Each end of a 27-cell battery layer needs a plate that spaces the cells and insulates them from the next layer. There are two layers, so with 600 packs we use 2,400 a year, and one design should fit both ends.

The cells are 18.4 mm across and 45 g each, in a honeycomb of 18.6 mm pitch. The pack's axis lies in the gap between three cells, one of them at 0 degrees. All centres are within 47 mm of the axis. Copper plates 0.5 mm thick lie between holder and cells. They are cut away 3.6 mm across wherever three cells meet, and are laser-welded to the cells from outside after assembly.

Two rods 7 mm across run past at radius 52.8 mm, at 109.9 degrees either side of 0, and thin wires at 10.1 degrees either side. Screwed joints with 7 mm heads sit at radius 51 mm, at 60, 180 and 300 degrees. From the one at 180 degrees a third 7 mm rod runs up past both layers. The case is 113 mm inside. A failing cell mustn't set the plate alight.

The plate has to insulate, resist flame and repeat a fine pattern, so it's moulded in PC-ABS of grade V0. It is a disc 112.4 mm across, which the case just clears, and only 1.5 mm thick to save height.

A 9 mm window over every cell lets the laser reach the copper. Between the windows, posts 8 mm high stand in the gaps where three cells meet. Such a gap takes a 3.08 mm circle. The posts are 3.1 mm at the foot and narrow by half a degree a side, so they enter freely and end snug. They hold the pitch of the 12 inner cells without a wall round each. The 15 cells at the rim have posts on their inner side only and can move outward, so a tight strap must go round each layer until the copper is welded. After that the copper holds them.

The two outer rods and the wires pass in slots 7.8 mm wide, and the screwed joints and the third rod in slots 11 mm wide, all open at the rim. The whole pattern is symmetrical, so the same piece turned over fits the other end.

CAD program (build123d, mm):

```python
"""Cell holder."""

import math
from build123d import *

CELL_D = 18.4
CELL_PITCH = 18.6
HOLDER_T = 1.5
HOLDER_D = 112.4
RISER_D = 7
RISER_R = 52.8
RISER_ANGLE = 109.9
TAB_R = 51


def slope(degrees):
    return math.tan(math.radians(degrees))


def polar(r, degrees):
    return (r * math.cos(math.radians(degrees)), r * math.sin(math.radians(degrees)))


def radial(point, r):
    """The place at radius r on the ray through a point, its x along the ray."""
    return Rot(0, 0, math.degrees(math.atan2(point[1], point[0]))) * Pos(r, 0)


def outline(corners, plane=Plane.XZ):
    """A closed outline; a third number rounds that corner."""
    with BuildSketch() as sketch:
        Polygon(*[c[:2] for c in corners], align=None)
        for u, v, *radius in corners:
            if radius and radius[0] > 0:
                fillet(sketch.vertices().sort_by_distance((u, v, 0))[0], radius[0])
    return plane * sketch.sketch


def turned(corners):
    """A half section of radii and heights, revolved about z."""
    with BuildPart() as part:
        revolve(outline(corners), Axis.Z)
    return part.part


def pin(d, z0, z1, draft=0.5):
    """A boss or core pin of diameter d at z0 that narrows toward z1."""
    return turned([(0, z0), (d / 2, z0), (d / 2 - abs(z1 - z0) * slope(draft), z1), (0, z1)])


SIDE_GAPS = [polar(RISER_R, side * RISER_ANGLE + 120 * k) for k in range(3) for side in (-1, 1)]


def cell_sites():
    """27 cells in a honeycomb, as three sectors of nine."""
    rise = CELL_PITCH * math.sqrt(3) / 2
    grid = [(rise * (i + 2 / 3), CELL_PITCH * (j + i % 2 / 2)) for i in range(-4, 4) for j in range(-4, 4)]
    sites = [p for p in grid if math.hypot(*p) < (HOLDER_D - CELL_D) / 2]
    return [[p for p in sites if (math.degrees(math.atan2(p[1], p[0])) + 1) % 360 // 120 == k] for k in range(3)]


def post_sites():
    """The gaps between three cells."""
    cells = sum(cell_sites(), [])
    gaps = {(round(x + dx, 3), round(y + dy, 3)) for x, y in cells for dx, dy in (polar(CELL_PITCH / math.sqrt(3), 60 * k) for k in range(6))}
    gaps = [g for g in sorted(gaps) if sum(math.dist(g, c) < 0.6 * CELL_PITCH for c in cells) == 3]
    return [g for k, g in enumerate(gaps) if all(math.dist(g, h) > 1 for h in gaps[:k])]


with BuildPart() as part:
    with BuildSketch():
        Circle(HOLDER_D / 2)
        with Locations(*sum(cell_sites(), [])):
            Circle(4.5, mode=Mode.SUBTRACT)  # the welder's window
        with Locations(*[radial(gap, RISER_R + 3) for gap in SIDE_GAPS]):
            SlotCenterToCenter(6, RISER_D + 0.8, mode=Mode.SUBTRACT)
        with PolarLocations(TAB_R + 4, 3, 60):
            SlotCenterToCenter(8, 11, mode=Mode.SUBTRACT)
    extrude(amount=HOLDER_T)
    with Locations(*post_sites()):
        add(pin(3.1, HOLDER_T, HOLDER_T + 8, 0.5))

result = part.part
```
